Each arm of a toy quadcopter ends in a pod with a motor and gears. This cover closes it from above. Datum: rotor axis, on the joint with the lower shell; x outward, z up, mm.

- Lower shell's rim: radius 13.5 round the axis, narrowing to 20 wide at x −28, where the body's cover begins, 6.5 high.
- Motor: 8 across at x −13.2, top at z 13.4. It must not climb out. Its leads loop up to z 16.4, and it needs air.
- Bearing tower: 6.2 across on the axis, passing through.
- Propeller guard: a collar of radius 7.1 stands on the cover at z 5. Its 1.4 screws pass through at x 7.2 and −5, into two bosses of the carrier that holds the motor; these end at z 4.1.
- Screw from below, 1.7 × 5, at x −23.5; its seat ends at z −0.8.
- The propeller sweeps everything above z 21.
- A guard bump brings 12 N at z 22.
- 400,000 a year.

Two heights shape this cover: a flat deck at z 5 for the guard, and a cap over the motor. The cap's top is at 17.5 mm. With a 0.9 mm wall that leaves 0.2 mm over the looped leads and more than 3 mm under the propeller.

Between them stands a steep face that starts 7.3 mm from the axis, so the guard's collar clears it by at least 0.2 mm. It leans away from the shaft and has a facet on each side.

It is moulded in ABS and drawn straight up. A rib under the cap ends 0.4 mm above the motor and keeps it from climbing out. Two oval vents and a small hole in the cap let warm air leave.

The inboard end has one screw boss. The deck needs none, since the guard's screws clamp it to what lies below. The tower passes through a 6.4 mm hole.

The model, in FreeCAD:

```python
"""Pod cover."""

import math
import FreeCAD as App
import Part
from FreeCAD import Vector

ARM = 116  # centre to rotor axis
SEAM = 88  # centre to the seam between upper shell and pod cover
SEAM_GAP = 0.3
WALL = 0.9
DRAFT = 1.0
NOSE = [(0, 47.2), (9, 46.2), (16, 43.7), (22, 41.6), (27, 43.2), (37.5, 51.5), (47, 60.6)]
WAIST = [(61.5, 47.6), (50, 35.2), (41, 23.6), (34.5, 12.5), (31.6, 0), (33.5, -10.5), (39, -20.3), (50, -35), (61.5, -47.6)]
TAIL = [(45, -58), (35.5, -49), (29, -45.6), (23.5, -44.7), (16.5, -46.8), (9, -49.3), (0, -50.2)]
POD_R = 13.5
POD_SIDE = [(SEAM - ARM, 10.1), (-20, 10.9), (-11, 12.4)]  # along the arm from the rotor axis, half width
ARM_HIGH, ARM_RISE = 7, 0.07  # at the seam, and its slope toward the body
DOME_HIGH, DOME_FALL = 23.5, 12.5
DOME_SIZE, DOME_FULL = (32, 46), (2.5, 3.6)  # half axes; how square it is in front and behind
HUMP_AT, HUMP_SIZE, HUMP_HIGH, HUMP_FALL = -10.5, (7.2, 7.0), 20, 13
SHOULDER, POD_SHOULDER = 13, 7  # width of the rounding at the rim
SINK = 0.5  # the skin starts so far under the parting
DECK, CAP = 5, 17.5  # heights of the guard's seat and of the motor cap
CAP_FACE = [(-7.3, DECK), (-8, 14), (-10, CAP)]  # the steep face toward the shaft
CAP_CHEEK = [(-7.3, 9, DECK), (-8, 4, 14), (-11.6, 6.2, CAP)]  # the facet on each side of it
VENT_AT, VENT_SIZE, VENT_TURN = (-16.3, 5.7), (3.2, 1.7), 20
CAP_HOLE_AT, CAP_HOLE = -15.8, 1.2
SHELL_PILOT = 1.35
SHELL_BOSS = 3.6
SMALL_CLEAR = 1.7
SPIGOT = -0.8
COVER_SCREW_AT = -23.5
MOTOR_LONG = 16
PLATE = -3.5  # underside of the carrier
MOTOR_FACE = PLATE + WALL
TOWER_D = 6.2
GUARD_SCREWS_AT = (7.2, -5)


def arm(k):
    """The frame of arm k: origin on its rotor axis, x outward."""
    turn = App.Placement(Vector(0, 0, 0), App.Rotation(Vector(0, 0, 1), 45 + 90 * k))
    return turn * App.Placement(Vector(ARM, 0, 0), App.Rotation())


def on_arm(k, x, y=0, z=0):
    return arm(k).multVec(Vector(x, y, z))


def post(d, z0, z1, draft, x=0):
    """A boss or pin at x, d across at z0, that narrows toward z1."""
    r0, r1 = d / 2, d / 2 - (z1 - z0) * math.tan(math.radians(draft))
    base = Vector(x, 0, z0)
    return Part.makeCone(r0, r1, z1 - z0, base) if draft else Part.makeCylinder(r0, z1 - z0, base)


def pad(x, y, z0, z1, draft=DRAFT):
    """A rib or pocket, x by y at z0, that narrows toward z1."""
    wires = []
    for z in (z0, z1):
        inset = (z - z0) * math.tan(math.radians(draft))
        a, b = x / 2 - inset, y / 2 - inset
        wires.append(Part.makePolygon([Vector(-a, -b, z), Vector(a, -b, z), Vector(a, b, z), Vector(-a, b, z), Vector(-a, -b, z)]))
    return Part.makeLoft(wires, True, True)


def pilot(d, z0, z1, x):
    """The hole in which a screw forms its thread, from its mouth at z0."""
    return post(d + 0.04, z0, z1, 0.7, x)


def blend(a, b, reach):
    """The higher of two surfaces, with a fillet where they meet."""
    return max(a, b) + max(reach - abs(a - b), 0) ** 2 / (4 * reach)


def ease(v, a, b):
    t = min(max((v - a) / (b - a), 0), 1)
    return t * t * (3 - 2 * t)


def curve(points):
    spline = Part.BSplineCurve()
    spline.interpolate(Points=points, Parameters=[float(i) for i in range(len(points))])
    return spline.toShape()


def pod_plan():
    end = [(POD_R * math.cos(math.radians(a)), POD_R * math.sin(math.radians(a))) for a in range(96, -97, -24)]
    return [*POD_SIDE, *end, *((x, -y) for x, y in POD_SIDE[::-1])]


def symmetric(right):
    spline = Part.BSplineCurve()
    spline.interpolate(Points=right + [Vector(-p.x, p.y, 0) for p in right[-2:0:-1]], PeriodicFlag=True)
    return spline


# The rim of the shells, all round
outline = symmetric([
    *(Vector(x, y, 0) for x, y in NOSE),
    *(on_arm(0, *p) for p in pod_plan()),
    *(Vector(x, y, 0) for x, y in WAIST),
    *(on_arm(3, *p) for p in pod_plan()),
    *(Vector(x, y, 0) for x, y in TAIL),
])
outline_edge = outline.toShape()


def along_arm(p):
    return (abs(p.x) + abs(p.y)) / math.sqrt(2) - ARM


def skin_height(p, from_rim):
    """Height of the upper skin over a place in plan."""
    n = DOME_FULL[p.y < 0]
    out = (abs(p.x / DOME_SIZE[0]) ** n + abs(p.y / DOME_SIZE[1]) ** n) ** (1 / n)
    crown = blend(ARM_HIGH + ARM_RISE * blend(SEAM - p.Length, 0, 6), DOME_HIGH - DOME_FALL * out ** 2.2, 3)
    q = math.hypot((along_arm(p) - HUMP_AT) / HUMP_SIZE[0], (abs(p.x) - abs(p.y)) / math.sqrt(2) / HUMP_SIZE[1])
    crown = blend(crown, HUMP_HIGH + HUMP_FALL * (1 - q if q > 1 else (1 - q * q) / 2), 5)
    t = min(from_rim / (SHOULDER + (POD_SHOULDER - SHOULDER) * ease(along_arm(p), SEAM - ARM, HUMP_AT)), 1)
    return crown * (math.sqrt(t * (2 - t) + 0.05 ** 2) - 0.05) / 0.95 - SINK


def skin_point(p):
    return Vector(p.x, p.y, skin_height(p, outline_edge.distToShape(Part.Vertex(p))[0]))


def arch(a, b, count=26):
    """Points of the skin from a to b, closer together at the shoulders."""
    return [skin_point(a + (b - a) * (0.425 * (1 - math.cos(math.pi * j / count)) + 0.15 * j / count)) for j in range(count + 1)]


def under(net, depth):
    """The net of points that lies under a net of the skin."""
    rows = []
    for i, row in enumerate(net):
        before, after, new = net[max(i - 1, 0)], net[min(i + 1, len(net) - 1)], []
        for j, p in enumerate(row):
            near = [(row[j + way] - p).normalize() * way for way in (-1, 1) if 0 <= j + way < len(row)]
            normal = sum(near, Vector()).cross(after[j] - before[j]).normalize()
            new.append(p - normal * (math.copysign(1, normal.z) * depth))
        rows.append(new)
    return rows


def vault(net, depth):
    """All that lies deeper than depth under a net of arches."""
    wires = []
    for i, back in enumerate(under(net, depth)):
        if i in (0, len(net) - 1):
            side = (net[i][-1] - net[i][0]).cross(Vector(0, 0, 1)).normalize()
            back = [p - side * (p - back[0]).dot(side) for p in back]
        first, last = (Vector(p.x, p.y, -5) for p in (back[0], back[-1]))
        wires.append(Part.Wire([
            curve(back),
            Part.LineSegment(back[-1], last).toShape(),
            Part.LineSegment(last, first).toShape(),
            Part.LineSegment(first, back[0]).toShape(),
        ]))
    return Part.makeLoft(wires, True, False, False, 8)


def half(x):
    """Half width of the pod at x, on its narrower side."""
    widths = []
    for root in (NOSE[-1], WAIST[0]):
        a = outline.parameter(Vector(root[0], root[1], 0))
        b = outline.parameter(on_arm(0, POD_R))
        for _ in range(50):
            middle = (a + b) / 2
            if along_arm(outline.value(middle)) < x:
                a = middle
            else:
                b = middle
        widths.append((outline.value(a) - on_arm(0, x)).Length)
    return min(widths)


def pod_net():
    """Arches across the pod, in the frame of its arm."""
    xs = [SEAM - ARM - 4.5 + 1.5 * k for k in range(22)] + [POD_R * math.sin(math.radians(a)) for a in range(3, 88, 7)]
    to_arm = arm(0).inverse()
    net = []
    for x in xs:
        y = half(x)
        net.append([to_arm.multVec(p) for p in arch(on_arm(0, x, -y), on_arm(0, x, y), 22)])
    return net


def pod_limits(depth, past):
    """The pod cover's outline from the side, depth inside it and reaching past the seam: cap, steep face with its cheeks, and deck."""
    seam = SEAM - ARM + SEAM_GAP / 2 - past
    (x0, z0), (x1, z1), (x2, z2) = CAP_FACE
    points = [(seam, 0), (20, 0), (20, z0 - depth), (x0 - 0.93 * depth, z0 - depth), (x1 - 0.98 * depth, z1 - 0.3 * depth), (x2 - 0.6 * depth, z2 - depth),
              (seam + (z2 - depth) * math.tan(math.radians(DRAFT)), z2 - depth)]
    profile = Part.makePolygon([Vector(x, -20, z) for x, z in points + points[:1]])
    limits = Part.Face(profile).extrude(Vector(0, 40, 0))
    for way in (1, -1):
        a, b, c = (Vector(x, way * y, z) for x, y, z in CAP_CHEEK)
        normal = ((c - a).cross(b - a) * way).normalize()
        beyond = Part.makeCylinder(80, 80, a - normal * depth, normal)
        block = Part.makeBox(60, 40, CAP + 1 - DECK + depth, Vector(-30, -20, DECK - depth))
        limits = limits.cut(block.common(beyond))
    return limits.removeSplitter()


def make_pod_cover():
    net = pod_net()

    room = vault(net[:-1], WALL).common(pod_limits(WALL, 2))
    keeper = pad(6, 0.9, MOTOR_FACE + MOTOR_LONG + 0.4, CAP, -DRAFT)  # keeps the motor down
    keeper.translate(Vector(-11.3, 0, 0))
    room = room.cut(keeper)

    cover = vault(net, 0).common(pod_limits(0, 0)).cut(room)
    # The screw boss ends within the wall
    boss = post(SHELL_BOSS, SPIGOT, CAP, -0.5, COVER_SCREW_AT).common(vault(net[:-1], WALL / 2))
    cover = cover.fuse(boss)

    holes = [
        pilot(SHELL_PILOT, SPIGOT, skin_point(on_arm(0, COVER_SCREW_AT)).z - 2 * WALL, COVER_SCREW_AT),
        post(TOWER_D + 0.2, 0, CAP, 0),
        *(post(SMALL_CLEAR, 0, DECK + 1, 0, x) for x in GUARD_SCREWS_AT),
        post(CAP_HOLE, CAP - 3, CAP, 0, CAP_HOLE_AT),
    ]
    a, r = (VENT_SIZE[0] - VENT_SIZE[1]) / 2, VENT_SIZE[1] / 2
    slot = Part.Wire([
        Part.LineSegment(Vector(-a, -r, 0), Vector(a, -r, 0)).toShape(),
        Part.Arc(Vector(a, -r, 0), Vector(a + r, 0, 0), Vector(a, r, 0)).toShape(),
        Part.LineSegment(Vector(a, r, 0), Vector(-a, r, 0)).toShape(),
        Part.Arc(Vector(-a, r, 0), Vector(-a - r, 0, 0), Vector(-a, -r, 0)).toShape(),
    ])
    for way in (1, -1):
        vent = Part.Face(slot).extrude(Vector(0, 0, CAP))
        vent.rotate(Vector(0, 0, 0), Vector(0, 0, 1), way * VENT_TURN)
        vent.translate(Vector(VENT_AT[0], way * VENT_AT[1], 2))
        holes.append(vent)
    for hole in holes:
        cover = cover.cut(hole)
    return cover


result = make_pod_cover()
Part.show(result)
```
